Each stator tooth of a small servo motor needs an insulating cap on both ends, the same piece front and rear: 2.4 million a year. Datum: shaft axis and end face of the steel, x along the tooth, height outward.

The tooth is 4 mm wide. Its shoe spans x 15 to 15.8, and the slot floor is at 24.8. Paper, 0.25 mm thick, lines the slots and stands 1.25 mm out of the steel along the tooth and the slot floor. A 1.1 mm hole at x 26.1 is there to locate the cap.

The cap guides 82 turns of 0.48 mm wire. At the rear it also holds two 0.8 mm pins with knurled feet at x 25.25, y ±3.9, which are soldered, and supports a circuit board at height 4.9.

The rotor turns inside radius 15, the frame's bore is at radius 27.5, and the next tooth is 30° on. Resin covers everything later.

The pins are soldered while they sit in the plastic, so I mould the cap in PPS-GF40, which stands that heat.

A foot as wide as the tooth stands between the papers up to 1.3 mm. Above it a saddle 4.6 mm wide covers the papers' edges, so the wire never rests on them, and its rounded corners spare the enamel. A wall 3 mm high at the bore and a post 3.1 mm high at the rim hold the first three of the six layers. The upper three, which rise to 4.6 mm, lie in the grooves of those below and end well short of the bore; at the rim the board's rest backs them. A groove in the post leads the first wire down under the layers.

The pin holes are 0.79 mm wide and 1.3 mm deep, for a press fit. A narrow rest rises to 4.9 mm for the board. A 2 mm long peg fits the hole in the steel.

The back is flat at x 26.7. Its corners clear the frame by 0.18 mm and its middle by 0.8 mm, which leaves room for the gate's stub.

CAD program (build123d, mm):

```python
"""Tooth insulator. End cap of one tooth: its foot stands between the liners' cuffs. Origin: the motor's axis, on the stack's end."""

from math import radians, tan
from build123d import *

REAR_BORE = 55
STATOR_BORE = 30
TOOTH_W = 4
SHOE_AT = 15.8
YOKE_AT = 24.8
LINER = 0.25
CUFF = 1.25
LEDGE_Z, SADDLE_R = CUFF + 0.05, 0.4            # saddle and post reach over the cuffs
INNER_WALL_H, INNER_WALL_W = 3, 6.2
POST_AT, POST_H, POST_W, BOARD_REST_H, BOARD_REST_W = 24.3, 3.1, 11.6, 4.9, 2.4
STACK_PEG_D, STACK_PEG_L, STACK_PEG_AT = 1.1, 2, 26.1   # the pegs' holes lie behind the teeth's roots, where the flux has parted
PIN_D = 0.8
PIN_FIT = 0.01
PIN_DEEP = 1.3
PIN_X = 25.25
PIN_Y = 3.9
WIRE_PITCH = 0.48
COIL_W = TOOTH_W + 2 * (LINER + 0.05)
LEAD_GROOVE_W = 0.8
GATE_FLAT = 0.6                     # sets the flat back inward, so that the gate's stub stays clear of the frame's bore
MOULD_DRAFT = 1
DOWN = (Align.CENTER, Align.CENTER, Align.MAX)
CUT = Mode.SUBTRACT


def lean(length, degrees):
    """How far a drafted wall moves over its length."""
    return length * tan(radians(degrees))


bore, back = STATOR_BORE / 2, REAR_BORE / 2 - 0.2 - GATE_FLAT
outward = (Align.MIN, Align.CENTER)
with BuildPart() as insulator:
    with BuildSketch():
        for start, length, across in ((SHOE_AT, YOKE_AT - SHOE_AT, TOOTH_W), (YOKE_AT, back - YOKE_AT, POST_W)):
            with Locations((start, 0)):
                Rectangle(length, across, align=outward)
    extrude(amount=LEDGE_Z)
    with Locations((bore, 0)):
        Box(SHOE_AT - bore, INNER_WALL_W, INNER_WALL_H, align=(*outward, Align.MIN))
    with BuildSketch(Plane.YZ.offset(SHOE_AT)) as saddle:
        with Locations((0, LEDGE_Z)):
            Rectangle(COIL_W, SADDLE_R, align=(Align.CENTER, Align.MIN))
        fillet(saddle.vertices().group_by(Axis.Y)[-1], SADDLE_R - 0.05)
    extrude(amount=YOKE_AT - SHOE_AT)
    for across, height in ((POST_W, POST_H), (BOARD_REST_W, BOARD_REST_H)):
        with BuildSketch(Plane.XY.offset(LEDGE_Z)):
            with Locations((POST_AT, 0)):
                Rectangle(back - POST_AT, across, align=outward)
        extrude(amount=height - LEDGE_Z, taper=MOULD_DRAFT)
    with Locations((YOKE_AT, -(COIL_W + WIRE_PITCH) / 2, LEDGE_Z)):
        Box(YOKE_AT - POST_AT, LEAD_GROOVE_W, POST_H, align=(Align.MAX, Align.CENTER, Align.MIN), mode=CUT)
    with Locations((PIN_X, 0, POST_H)), GridLocations(0, 2 * PIN_Y, 1, 2):
        Cylinder((PIN_D - PIN_FIT) / 2, PIN_DEEP, align=DOWN, mode=CUT)
    with Locations((STACK_PEG_AT, 0)):
        Cone(STACK_PEG_D / 2 - lean(STACK_PEG_L, MOULD_DRAFT), STACK_PEG_D / 2, STACK_PEG_L, align=DOWN)

result = insulator.part
```
